To know a joint's angle at switch-on, we compare the motor shaft's angle with that of a slower wheel. Design the wheel. The two readings together must not repeat within 31 motor turns.

Sizes in mm, z along its own axis.
- Driving pinion: 16 teeth, module 0.6, 20°, 14.1 away, teeth from z 28.8 to 33.6.
- Ball bearing: 3 × 7 × 3, z 27 to 30, in a fixed boss whose top is also at z 30. The wheel is glued in its inner ring from above.
- Magnet: 6 × 2.5, from z 31.4, glued in. The sensor chip's face is at z 34.9.
- Fixed posts leave a radius of 12 free.

It turns at 1,440 rpm without load, in dry air. 20,000 a year; no slides in the tool.

The centre distance asks for 2 × 14.1 / 0.6 − 16 = 31 teeth. Since 16 and 31 share no factor, the pair of angles repeats only after 31 motor turns. Readings then lie 11.6° apart on the wheel. With its teeth thinned by 0.12 mm, and the pinion's alike, backlash is about 1.5°, so the count stays safe.

It carries no load, so one moulding in glass-filled PBT serves as gear, axle and magnet holder. A solid stub of 2.9 mm goes into the bearing with room for glue. Above it a 4.2 mm collar rests on the inner ring only and lifts the teeth 0.4 mm off the boss.

The toothed rim is 2 mm thick and 19.8 mm across, well inside the posts. The hub, 8.4 mm across, has a 6.1 mm pocket for the magnet, which ends 1 mm from the chip. Everything narrows away from the toothed rim, so the tool opens straight.

The part in build123d (millimetres):

```python
"""Encoder wheel."""

import math
from build123d import *

EDGE = 0.3
CAST_R = 1
PRESSURE_ANGLE = 20
ENC_MODULE = 0.6
WHEEL_TEETH = 31
ENC_BACKLASH = 0.12
ENC_ROOT_R = 0.15
WHEEL_BEARING, WHEEL_BEARING_Z = (3, 7, 3), 27  # 683
WHEEL_Z, WHEEL_W, WHEEL_HUB_D, WHEEL_COLLAR_D, WHEEL_STUB_D = 30.4, 2, 8.4, 4.2, 2.9
ENC_MAGNET_Z = 31.4
ENC_HUB_END = 33.6
ENC_POCKET_D = 6.1


def polar(r, degrees):
    return r * math.cos(math.radians(degrees)), r * math.sin(math.radians(degrees))


def half_section(points, rounds=(), radius=CAST_R):
    """The section of a round piece from (radius, z) points; the corners listed in rounds get the casting radius."""
    with BuildSketch(Plane.XZ) as sketch:
        with BuildLine():
            Polyline(*points, close=True)
        make_face()
        if rounds:
            fillet([v for v in sketch.vertices() if any(math.dist((v.X, v.Y), p) < 1e-6 for p in rounds)], radius)
    return sketch.sketch


def flank(module, teeth, shift, thinned, root, tip, steps):
    """(radius, half angle of the tooth in degrees) along an involute flank."""
    alpha = math.radians(PRESSURE_ANGLE)
    base = module * teeth / 2 * math.cos(alpha)
    at_base = (math.pi / 2 + 2 * shift * math.tan(alpha) - thinned / module) / teeth + math.tan(alpha) - alpha
    first, last = (math.sqrt((max(r, base) / base) ** 2 - 1) for r in (root, tip))
    rolls = [first + (last - first) * k / steps for k in range(steps + 1)]
    return [(base * math.hypot(1, t), math.degrees(at_base - t + math.atan(t))) for t in rolls]


def tip_d(module, teeth, shift=0):
    return module * (teeth + 2 + 2 * shift)


def root_d(module, teeth, shift=0):
    return module * (teeth - 2.5 + 2 * shift)


def toothed(teeth, side, root, z):
    """A wheel's outline at height z from one flank, with a tooth on +x."""
    edges = []
    for k in range(teeth):
        middle, after = k * 360 / teeth, (k + 1) * 360 / teeth
        rising, falling = ([Vector(*polar(r, middle + way * a), z) for r, a in side] for way in (-1, 1))
        for run in (rising, falling):
            edges += [Edge.make_three_point_arc(*run[i:i + 3]) for i in range(0, len(run) - 1, 2)]
        edges.append(Edge.make_three_point_arc(rising[-1], (*polar(side[-1][0], middle), z), falling[-1]))
        feet = [Vector(*polar(root, a), z) for a in (middle - side[0][1], middle + side[0][1], after - side[0][1])]
        if side[0][0] > root + 1e-6:
            edges += [Edge.make_line(feet[0], rising[0]), Edge.make_line(falling[0], feet[1])]
        edges.append(Edge.make_three_point_arc(feet[1], (*polar(root, (middle + after) / 2), z), feet[2]))
    return Face(Wire(edges))


def spur_outline(module, teeth, shift, backlash, z=0):
    root, tip = root_d(module, teeth, shift) / 2, tip_d(module, teeth, shift) / 2
    return toothed(teeth, flank(module, teeth, shift, backlash, root, tip, 4 if teeth < 20 else 2), root, z)


def moulded_outline(teeth, z):
    """An encoder gear's outline, with rounded roots."""
    outline = spur_outline(ENC_MODULE, teeth, 0, ENC_BACKLASH, z)
    return outline.fillet_2d(ENC_ROOT_R, [v for v in outline.vertices() if math.hypot(v.X, v.Y) < root_d(ENC_MODULE, teeth) / 2 + 1e-4])


stub, collar, hub, pocket = WHEEL_STUB_D / 2, WHEEL_COLLAR_D / 2, WHEEL_HUB_D / 2, ENC_POCKET_D / 2
stop = WHEEL_BEARING_Z + WHEEL_BEARING[2]
with BuildPart() as wheel:
    extrude(moulded_outline(WHEEL_TEETH, WHEEL_Z), amount=WHEEL_W, dir=(0, 0, 1))
    revolve(half_section([
        (0, WHEEL_BEARING_Z), (stub - EDGE, WHEEL_BEARING_Z), (stub, WHEEL_BEARING_Z + EDGE), (stub, stop), (collar, stop),
        (collar, WHEEL_Z), (hub, WHEEL_Z), (hub, ENC_HUB_END), (0, ENC_HUB_END),
    ]), Axis.Z)
    revolve(half_section([(0, ENC_MAGNET_Z), (pocket, ENC_MAGNET_Z), (pocket, ENC_HUB_END - EDGE), (pocket + EDGE, ENC_HUB_END),
                          (0, ENC_HUB_END)]), Axis.Z, mode=Mode.SUBTRACT)

result = wheel.part
```
